Inside a robot's forearm, a hollow shaft carries torque from a gear wheel at the elbow to the wrist's reducer. Measure from the rear face of its ball bearing, forward positive; all in mm.

- Bearing 50 x 80 x 16, from 0 to 16. It alone locates the shaft and is fitted from the rear.
- Gear wheel: bore 48 with a keyway for a 14 wide key. It is pressed on from the rear until its hub meets the bearing. Another part turns inside the wheel, behind -32.5.
- Reducer sleeve: socket 50 across, from 469 to 519, keyed 14 wide. The shaft must slide in it, for heat growth and removal.
- A second shaft, 32 across, turns inside at a different speed.
- The forearm's bore narrows to 64.
- Torque 12 N m rated, 37 N m peak; 2,260 rpm.
- 1,500 a year.

The torque is small: 37 N m gives about 2.4 MPa in the thinnest plain section. The neighbours set the sizes. A 35 mm bore leaves 1.5 mm round the inner shaft, and 55 mm outside clears the forearm's 64 mm bore.

The shaft is turned from each end in 42CrMo4, and its seats are ground. From the rear the diameters rise: 48.03 mm for the pressed wheel, 50.01 mm for the bearing, then the 55 mm shoulder. The bearing thus passes the wheel's seat freely and is held between shoulder and hub. The rear end stops at -31 mm, 1.5 mm short of the part behind it.

The front seat is 49.98 mm and slides in the socket. It ends at 517 mm, 2 mm before the socket's floor, so the shaft can grow. Total length is 548 mm.

Both keys are the low form, sunk only 4 mm, because the wall under the wheel is just 6.5 mm thick. The seats' ends have lead-ins.

CAD program (CadQuery, mm):

```python
"""J4 shaft. z = 0 is its rear end, 31 mm behind the bearing's rear face, and +z points forward."""

import cadquery as cq


def led(d, start, end):
    """The corners of a seat on a shaft, with its lead-in."""
    return [(round(d) - 2 * LEAD, start), (d, start + LEAD), (d, end)]


LEAD = 0.6
SNUG, PRESS, RING_FIT = 0.02, 0.03, 0.01  # on the diameter: hubs, press fits, seats of bearing rings
KEYS = {48: (14, 6, 4), 50: (14, 6, 4)}
LOOSE_KEYS = {"J4 key": (48, 28), "J4 sleeve key": (50, 36)}
JOURNAL = 50 + RING_FIT  # 6010
WHEEL_BORE = 48
NOSE_END = 265
FOREARM_END = 800
FOREARM_SPIGOT = 6
FOREARM_START = NOSE_END - FOREARM_SPIGOT

start, end = FOREARM_START - 31, FOREARM_END - 24
length = end - start
stock, bore = 55, 35
rear = [*led(WHEEL_BORE + PRESS, 0, 31), (JOURNAL, 32), (JOURNAL, 47)]
front = led(50 - SNUG, 0, 51)
keys = {"J4 key": 16, "J4 sleeve key": length - 22}  # the middle of each seat


def key(shaft, key_length, z):
    """A key in its seat on the +x side of a shaft."""
    width, height, depth = KEYS[shaft]
    profile = cq.Sketch().rect(width, key_length).vertices().fillet(width / 2 - 0.01)
    return cq.Workplane("YZ", origin=(shaft / 2 - depth, 0, z)).placeSketch(profile).extrude(height)


profile = [
    (bore / 2, 0),
    *[(d / 2, z) for d, z in rear],
    (stock / 2, rear[-1][1]),
    (stock / 2, length - front[-1][1]),
    *[(d / 2, length - z) for d, z in reversed(front)],
    (bore / 2, length),
]
result = cq.Workplane("XZ").polyline(profile).close().revolve(360, (0, 0, 0), (0, 1, 0))

for key_name, z in keys.items():
    d, key_length = LOOSE_KEYS[key_name]
    result = result.cut(key(d, key_length, z))
```
